Each capping head hangs on a spindle that turns at 167 rpm, clockwise from above, and rises and falls by 80 mm. Worst load: 3.4 Nm and 250 N along the axis. Surroundings are wet. Six per machine make 72 a year.

Datum: the flat top of the head's stem, heights upward, spindle at its lowest.

- Stem: M20 × 1.5 thread, 26 deep.
- Fixed guide bush: bore 25, from 89 to 114.
- Driving pinion: bore 25, from 128 to 249, with a 5 mm cross hole at 241.
- Bearing that carries the spindle: 20 × 42 × 16, its underside at 255.
- Ejector: a 6 mm rod comes up through the stem to height 10 and can rise 25 more. A 3 mm pin crosses it at height 4 and joins it to a ring with a 25.3 bore, which slides on the spindle. The spindle must stop the pin at the end of its rise.

The bush and the pinion both want 25 mm, so the spindle is one straight 24.96 mm shaft, turned from stainless 304, with a step at each end.

Below the datum is an M20 × 1.5 thread, 20 mm long, with a 4 mm undercut, so that the shoulder seats flat on the stem. The drive turns clockwise from above, which tightens this thread. Above 255 the shaft steps down to 20 mm for the bearing, and an M20 × 1 thread takes its lock nut.

A 6.5 mm bore reaches height 37, 2 mm beyond the raised ejector rod. A 3.2 mm slot right through the shaft, from 2 to 30.5, lets the cross pin travel and stops it after 25 mm. A 5 mm cross hole at 241 pins the pinion.

The undercut, 17.6 outside and 6.5 inside, is the thinnest round section. At 3.4 Nm it sees 3 MPa.

CAD program (FreeCAD, mm):

```python
"""Spindle. z = 0 is the lower end of its M20 x 1.5 thread; the datum, the stem's flat top, lies at z = 24."""

from math import radians, tan

import FreeCAD as App
import Part
from FreeCAD import Vector

UP = Vector(0, 0, 1)
BACK = Vector(0, 1, 0)
CHUCK_Z = 1275
SLIDER_Z = 1710
PINION_Z = 1583
PINION_PIN = 113
SPINDLE_Z = 156
STEM_TOP, KNOCK_OUT_BORE, KNOCK_OUT_RING, KNOCK_OUT = SPINDLE_Z + 24, 6.5, 8, 25
KNOCK_OUT_PIN = STEM_TOP + KNOCK_OUT_RING / 2


def turned(d, length, z, chamfered=(), edge=0.5):
    """A cylinder upward from z, with its rims at the chamfered heights chamfered."""
    body = Part.makeCylinder(d / 2, length, Vector(0, 0, z))
    rims = [e for e in body.Edges
            if isinstance(e.Curve, Part.Circle) and any(abs(e.CenterOfMass.z - level) < 1e-3 for level in chamfered)]
    return body.makeChamfer(edge, rims) if rims else body


def slot(centre, long, wide, start, end):
    """A round-ended slot along z, cut along y from start to end."""
    r = wide / 2
    low, high = centre - long / 2 + r, centre + long / 2 - r
    a, b = Vector(r, start, low), Vector(r, start, high)
    c, d = Vector(-r, start, high), Vector(-r, start, low)
    wire = Part.Wire([
        Part.LineSegment(a, b).toShape(),
        Part.Arc(b, Vector(0, start, high + r), c).toShape(),
        Part.LineSegment(c, d).toShape(),
        Part.Arc(d, Vector(0, start, low - r), a).toShape(),
    ])
    return Part.Face(wire).extrude(BACK * (end - start))


pin = KNOCK_OUT_PIN - SPINDLE_Z
shoulder = 24 + SLIDER_Z - CHUCK_Z - STEM_TOP
top = shoulder + 24

# M20 x 1.5 below, M20 x 1 above
part = turned(20, 20, 0, (0, 20)).multiFuse([
    turned(17.6, 4, 20),
    turned(24.96, shoulder - 24, 24, (24, shoulder)),
    turned(20, 24, shoulder, (top,)),
]).removeSplitter()

bore = pin + KNOCK_OUT + 8
part = part.cut(Part.makeCylinder(KNOCK_OUT_BORE / 2, bore))
part = part.cut(Part.makeCone(KNOCK_OUT_BORE / 2, 0, KNOCK_OUT_BORE / 2 * tan(radians(31)), Vector(0, 0, bore), UP))
part = part.cut(slot(pin + KNOCK_OUT / 2 - 0.25, KNOCK_OUT + 3.5, 3.2, -13, 13))
part = part.cut(Part.makeCylinder(5 / 2, 30, Vector(0, -15, PINION_Z + PINION_PIN - CHUCK_Z - SPINDLE_Z), BACK))

result = part.removeSplitter()
Part.show(result)
```
